- Quiets the hollow space under a keyboard's circuit board. One in each, 30,000 a year; dry, indoor.
- Datum: the case floor's top, z = 0; mid-length x = 0; y rearwards.
- Floor: 324 mm between the end walls. Screw towers limit it to y = −65 and 60.
- Ribs, 1.4 thick, stand at x = 0 and ±64, from y = −25 to the rear wall.
- Two leg pockets, centred on x = ±130, run from y = 11.5 to the rear. Their walls are 44.9 wide overall, and moving pins stick out to 23.45 either side of centre, down to the floor.
- The lowest parts of the board hang at z = 2.8 at y = −55, and 0.08 higher for each mm rearwards. They must not touch at rest.
- Laid in by hand from above.

The front row leaves only 2.8 mm over the floor, so the sheet is 2 mm thick and clears the board's parts by about 0.8 mm. If someone leans on the keys, the board lands on something soft.

It is a single piece of foam, 320 x 118 mm, die-cut and self-adhesive. Three slots, 4 mm wide, straddle the ribs. Two openings, 47.9 mm wide, clear the leg pockets and leave 0.5 mm beyond the ends of the moving pins.

All five cuts run out through the rear edge. The uncut strip along the front, 33 mm deep, holds the fingers of the comb together, so the sheet goes in as one piece and the ribs show where it belongs. The narrowest fingers, at the ends, are 6 mm wide.

The model, in FreeCAD:

```python
"""Case foam."""

import FreeCAD as App
import Part
from FreeCAD import Vector
from math import radians, sin, tan

LENGTH = 330
UNDERSIDE = 1.2
FLOOR = 2.5
WALL = 2
FLOOR_Z = UNDERSIDE + FLOOR
FLOOR_RIB_X = (-64, 0, 64)
FLOOR_RIB_FRONT = -25
CASE_FOAM_T = 2
FOAM_WEB = 4
CASE_FOAM_SIZE = (320, 118)
LEG_X, LEG_Y, LEG_T, LEG_PIN = (-130, 130), 54, 7, 4
LEG_Z = FLOOR_Z + LEG_PIN / 2
LEG_SWING = 120
LEG_PLAY = 0.25
STOP_LAND = 2
LONG_LEG_W = 40
POCKET_L = 46
POCKET_W = LONG_LEG_W + 2 * LEG_PLAY
PIN_SLOT_L = POCKET_W + 2 * WALL + 0.4
POCKET_REAR = LEG_Y + LEG_T / 2 / sin(radians(LEG_SWING)) + (LEG_Z - UNDERSIDE - STOP_LAND) * tan(radians(LEG_SWING - 90))


def rounded_plate(x, y, width, depth, radius):
    """Plate of foam thickness with its front left corner at x, y and rounded upright edges."""
    plate = Part.makeBox(width, depth, CASE_FOAM_T, Vector(x, y, 0))
    upright = [e for e in plate.Edges if e.BoundBox.ZLength > CASE_FOAM_T / 2]
    return plate.makeFillet(radius, upright)


rib_slots = [
    rounded_plate(x - FOAM_WEB / 2, FLOOR_RIB_FRONT - 1, FOAM_WEB, LENGTH, 1)
    for x in FLOOR_RIB_X
]

leg_slots = [
    rounded_plate(x - (PIN_SLOT_L + 3) / 2, POCKET_REAR - POCKET_L - WALL - 1, PIN_SLOT_L + 3, LENGTH, 3)
    for x in LEG_X
]

foam = rounded_plate(-CASE_FOAM_SIZE[0] / 2, -CASE_FOAM_SIZE[1] / 2, *CASE_FOAM_SIZE, 3)
foam = foam.cut(rib_slots + leg_slots)

result = foam
Part.show(result)
```
